We need the spacer that carries the lower end of a vacuum capacitor and joins it electrically to its terminal flange. Heights count from the flange's mounting face.

- The copper flange is 2.28 mm thick with a 33 mm bore. Nothing may stand out below its mounting face. Its screw collars leave a circle of 53 mm free.
- The capacitor's copper end is flat at 14 mm. A round stub on it, 29.9 mm across, reaches down to 10.5 mm.
- The stub holds a pumping port, which is closed last, from below, with a 16 mm lid. Keep the way to it open, and guard the lid from knocks afterwards.

The part carries 70 A rms at 13.56 MHz and a weight of 2 kg, in room air at 110 °C. With its neighbours it goes through a vacuum furnace at 850 °C, then twice more at lower heat. We build 1,500 capacitors a year, with one spacer in each.

Current decides this part, not weight: 20 N on a 311 mm² section is under 0.1 MPa. At 13.56 MHz the current keeps to a skin of about 0.02 mm, so girth and surface count. A copper ring 36 mm across has 113 mm of girth and loses only about half a watt at 70 A.

It is oxygen-free copper turned from tube, because the middle must be open anyway. The 30 mm bore fits the stub with 0.1 mm for braze and lets the 16 mm lid through. The wall then stands round the sealed port as its guard.

The body is 11.72 mm high and fills the space between flange and capacitor. A 32.9 mm spigot centres it in the flange. At 1.6 mm long it ends 0.68 mm short of the mounting face. The shoulder beside it gives the braze a land 1.5 mm wide.

Silver goes on after the furnace, since silver lying on copper melts into it at about 780 °C.

CAD program (FreeCAD, mm):

```python
"""Foot neck. Stands the envelope off the flange and guards the sealed port.

Z = 0 is the shoulder that rests on the flange, 2.28 above the flange's mounting face.
"""

import FreeCAD as App
import Part
from FreeCAD import Vector

BRAZE_GAP = 0.1  # on a diameter
FLOOR_Z = 15  # a seat inside the capacitor, from the flange's mounting face
NECK_D = 36
FOOT_T = 2.28  # the stock sheet over 2 whose collars hold one diameter of thread
FOOT_BORE, NECK_BORE, NECK_SPIGOT_H = 33, 30, 1.6
SEAT_T = 1  # from that seat down to the capacitor's flat end
NECK_H = FLOOR_Z - SEAT_T - FOOT_T

neck = Part.makeCylinder(NECK_D / 2, NECK_H)
spigot = Part.makeCylinder(
    (FOOT_BORE - BRAZE_GAP) / 2, NECK_SPIGOT_H, Vector(0, 0, -NECK_SPIGOT_H)
)
bore = Part.makeCylinder(
    NECK_BORE / 2, NECK_H + NECK_SPIGOT_H + 2, Vector(0, 0, -NECK_SPIGOT_H - 1)
)

result = neck.fuse(spigot).cut(bore).removeSplitter()
Part.show(result)
```
